Job: take the torque out of a worm gearbox's hollow output and pass it to a sliding coupling disc. Distances are from the gearbox's middle, outwards.

- Output: 18 mm H7 bore with a keyway for a 6 x 6 mm key, from -39 to +39.
- Coupling disc: bronze, 40 mm in diameter. Its near face is at 51.3. A tongue on that face, 9.94 mm wide and 7 mm high, runs across the full diameter and points at the gearbox. It slides up to 1 mm sideways as it turns.
- The room round the coupling is a bore of 46 mm, packed with grease.
- Torque 24 Nm rated, 48 Nm peak, both ways, at 137 rpm. No side load.
- The piece is put in from the coupling's side and is shut in by it.
- Yearly need: 20.

Torque is the only load, so this is a plain keyed shaft with a slotted head. I turn it from 420 stainless, which is hard enough for a slot that bronze slides in.

The seat is 17.98 mm in diameter and slips into the bore. It runs from -24 to 39, where the head stops against the output's end. At 48 Nm even the 14.5 mm circle left beside the keyway sees only 80 MPa of shear. The 40 mm key sits at the gearbox's middle. Its straight 34 mm bear on 2.5 mm of the bore's keyway, with 5,330 / 85 = 63 MPa.

The head matches the disc's 40 mm, which leaves 3 mm all round in the bore. It is 12 mm thick, with a slot 10 mm wide and 7 mm deep. The tongue has 0.06 mm of play sideways and 0.3 mm at its tip, and 5 mm of metal stay under the slot.

The part in FreeCAD (millimetres):

```python
"""Stub shaft."""

import FreeCAD as App
import Part
from FreeCAD import Vector

GEAR_Y = 62
GEAR_HALF = 39
GEAR_BORE = 18
COUPLING_D = 40
COUPLING_HEAD = 12
TONGUE_W = 10
TONGUE_H = 7
STUB_Y = 38
KEY_W = 6
KEY_DEPTH = 3.5
KEY_L = 40
STUB_FACE = GEAR_Y + GEAR_HALF + COUPLING_HEAD


def turned(profile):
    """Revolves a profile of (radius, z) corners about z."""
    points = [Vector(r, 0, z) for r, z in profile]
    face = Part.Face(Part.makePolygon(points + points[:1]))
    return face.revolve(Vector(0, 0, 0), Vector(0, 0, 1), 360)


def keyway(d, middle):
    x, r = d / 2 - KEY_DEPTH, KEY_W / 2
    low, high = middle - KEY_L / 2 + r, middle + KEY_L / 2 - r
    wire = Part.Wire([
        Part.Arc(Vector(x, -r, low), Vector(x, 0, low - r), Vector(x, r, low)).toShape(),
        Part.LineSegment(Vector(x, r, low), Vector(x, r, high)).toShape(),
        Part.Arc(Vector(x, r, high), Vector(x, 0, high + r), Vector(x, -r, high)).toShape(),
        Part.LineSegment(Vector(x, -r, high), Vector(x, -r, low)).toShape(),
    ])
    return Part.Face(wire).extrude(Vector(KEY_DEPTH, 0, 0))


def stub_profile():
    """From the free end to the head; z points outwards, and the gearbox's middle lies at z = GEAR_Y, not at 0."""
    seat, shoulder = GEAR_BORE / 2 - 0.01, STUB_FACE - COUPLING_HEAD
    return [(seat - 1, STUB_Y), (seat, STUB_Y + 1), (seat, shoulder), (COUPLING_D / 2, shoulder)]


stub = turned([(0, STUB_Y), *stub_profile(), (COUPLING_D / 2, STUB_FACE), (0, STUB_FACE)])
stub = stub.cut(keyway(GEAR_BORE, GEAR_Y))
stub = stub.cut(Part.makeBox(TONGUE_W, 2 * COUPLING_D, TONGUE_H,
                             Vector(-TONGUE_W / 2, -COUPLING_D, STUB_FACE - TONGUE_H)))

result = stub
Part.show(result)
```
